A soft silicone face, 2.5 mm thick and thicker at nose and lips, needs a firm form behind it, yet must come off by hand for service. Design that form.

Datum: the neck joint; x sideways, y back, z up, in mm. The head's outer surface is supplied.
- Support the face from z 24 up; the jaw moves below that.
- The face's hem hooks round the rear rim, at y −2.5.
- Face studs, 5 mm stems with 6.8 mm heads, catch at (±24, −67, 112) and (±38, −63, 40).
- Frame above: M3 thread at (0, −38, 138), facing forward.
- Frame below: M3 thread at (0, −72, 34), facing forward.
- Eyeballs, 24 mm, at (±31, −62, 72), with lids sweeping a 14 mm radius.
- Loads: the face's weight, and hands unhooking it.
- One a head, 24 a year.

The surface is the face's own without nose and lips, 2.5 mm further in, so the part is free-form throughout. Sintered PA12 gives that without a mould, and is tough enough to have studs snapped in and out of it.

The shell is about 2 mm thick. Where a stud catches, it thickens into a 10 mm boss that ends flat at the depth of the stud's head. The 5.2 mm hole passes the stem freely, and the 6.8 mm head has to squeeze through. The rear edge is a plain rim for the hem to hook round.

Each eye gets a 42 mm square opening with rounded corners, set 4 mm above the eye's centre. It clears lids and linkage, and the face hides it.

Two screws on the centreline, high and low, hold it. Their posts reach in to the frame and leave 3 mm of nylon under each sunk head. Both lie open once the face is off.

The part in CadQuery (millimetres):

```python
"""Skull front."""

import math
import cadquery as cq

EYE_X, EYE_Z = 31, 72  # from the neck joint
JAW_Y, JAW_Z = -22, 37
SKIN = 2.5
SKULL = 2
SKULL_FOOT = 24
HEAD = [(-26, 7, -66, -52, -58, 2), (-24.5, 14, -73, -40, -53, 2), (-20, 23, -78, -22, -42, 1.9), (-12, 35, -80, 6, -24, 1.8), (0, 49, -80, 42, -6, 1.8), (14, 59, -83, 63, 0, 1.95),
        (30, 67, -82, 77, 2, 2.2), (50, 71, -79, 88, 3, 2.5), (72, 72, -77, 95, 4, 2.7), (92, 72, -80, 97, 5, 2.6), (115, 70, -78, 93, 6, 2.4), (138, 60, -66, 80, 6, 2.2),
        (155, 44, -47, 60, 6, 2.1), (165, 25, -23, 37, 7, 2), (169, 8, -2, 16, 7, 2)]
SNAPS, SNAP = [(24, -67, 112), (38, -63, 40)], (5, 6.8)  # the skin's studs, each side: where they catch behind the skull; stem and head
SPACER = 10
SPACERS = [(JAW_Y, JAW_Z), (-33, 138), (44, 142), (68, 60)]
TEETH_FRONT = -74
NOSE_SCREW_Z = 34
BOTH = (-1, 1)


def sin(degrees):
    return math.sin(math.radians(degrees))


def cos(degrees):
    return math.cos(math.radians(degrees))


def steps(first, last, count):
    return [first + (last - first) * k / (count - 1) for k in range(count)]


def bell(*offsets):
    return math.exp(-sum(v * v for v in offsets))


def ramp(v, start, end):
    t = min(max((v - start) / (end - start), 0), 1)
    return t * t * (3 - 2 * t)


def between(rows, at):
    """The row at a place between the given ones, on curves that never overshoot them."""
    k = min(max(sum(r[0] <= at for r in rows) - 1, 0), len(rows) - 2)
    a, b = rows[k], rows[k + 1]
    h = b[0] - a[0]
    t = (at - a[0]) / h

    def slope(j, i):
        p, q = [(rows[m + 1][i] - rows[m][i]) / (rows[m + 1][0] - rows[m][0]) for m in (max(j - 1, 0), min(j, len(rows) - 2))]
        return 2 * p * q / (p + q) if p * q > 0 else 0

    return [(1 + 2 * t) * (1 - t) ** 2 * a[i] + t * (1 - t) ** 2 * h * slope(k, i) + t * t * (3 - 2 * t) * b[i] + t * t * (t - 1) * h * slope(k + 1, i) for i in range(1, len(a))]


def oval(angle, wide, deep, full):
    """A point of an outline that is an ellipse at fullness 2 and squarer above."""
    r = (abs(cos(angle)) ** full + abs(sin(angle)) ** full) ** (-1 / full)
    return wide * r * cos(angle), deep * r * sin(angle)


def closed_curve(points):
    return cq.Edge.makeSpline([cq.Vector(*p) for p in points], periodic=True, parameters=list(range(len(points) + 1)))


def lofted(rings):
    """A smooth solid through closed rings of points."""
    return cq.Solid.makeLoft([cq.Wire.assembleEdges([closed_curve(ring)]) for ring in rings])


def peg(at, d, length):
    """A round peg from a point towards the face's front."""
    return cq.Workplane("XZ", origin=at).circle(d / 2).extrude(length)


def face_relief(x, z, y):
    """The face's depth at x and z: sockets, cheeks and chin."""
    x = abs(x)
    return y + 3.5 * bell((x - EYE_X) / 21, (z - EYE_Z - 1) / 12) + 2 * bell((x - 16) / 8, (z - EYE_Z) / 10) - 4 * bell((x - 36) / 19, (z - 41) / 19) - 2 * bell(x / 16, (z + 13) / 9)


def head_point(z, angle):
    wide, front, back, mid, full = between(HEAD, z)
    x, y = oval(angle, wide, mid - front, full) if sin(angle) < 0 else oval(angle, wide, back - mid, 2.2)
    if y < 0:
        return x, mid + y + (face_relief(x, z, mid + y) - mid - y) * ramp(y, -10, -35), z
    return x, mid + y, z


def under_skin(z, angle, inset):
    middle, size = (0, 5, 70), (72, 86, 98)
    return tuple(m + (v - m) * (1 - inset / s) for v, m, s in zip(head_point(z, angle), middle, size))


def head_form(inset):
    """The whole head as one solid, so much under the skin."""
    heights = [-26, -25.3, -23.8, -21.5, -18.5, -15.5, -12.2, *steps(-9, 93, 16), 100, 108, 117, 127, 137, 146, 154, 160, 164.5, 167.5, 169]
    half = [*steps(0, 42, 9), 47, 53, 61, 70, 80, 92, 106, 122, 140, 160]
    angles = [180, *half[::-1], *(-a for a in half[1:])]
    return cq.Workplane(obj=lofted([[under_skin(z, a - 90, inset) for a in angles] for z in heights]))


spacer_y, spacer_z = SPACERS[1]
seat = TEETH_FRONT + 2
snaps = [(s * x, y, z) for s in BOTH for x, y, z in SNAPS]
screws = [(spacer_y - SPACER / 2, spacer_z), (seat, NOSE_SCREW_Z)]

room = (
    head_form(SKIN + SKULL)
    .cut(peg((0, spacer_y - SPACER / 2, spacer_z), 10, 50))
    .cut(peg((0, seat, NOSE_SCREW_Z), 11, 20))
)
for spot in snaps:
    room = room.cut(peg(spot, 2 * SNAP[0], 20))

front = cq.Workplane("XY").box(180, 100 - SKIN, 180 - SKULL_FOOT, centered=False).translate((-90, -100, SKULL_FOOT))
orbits = (
    cq.Workplane("XZ", origin=(0, -44, 0))
    .pushPoints([(s * EYE_X, EYE_Z + 4) for s in BOTH])
    .rect(42, 42)
    .extrude(50)
    .edges("|Y")
    .fillet(12)
)
skull = head_form(SKIN + 0.05).cut(room).intersect(front).cut(orbits)
for spot in snaps:
    skull = skull.cut(peg(spot, SNAP[0] + 0.2, 20))
for y, z in screws:
    for start, d in ((0, 3.4), (3, 6.6)):
        skull = skull.cut(peg((0, y - start, z), d, 50))

result = skull
```
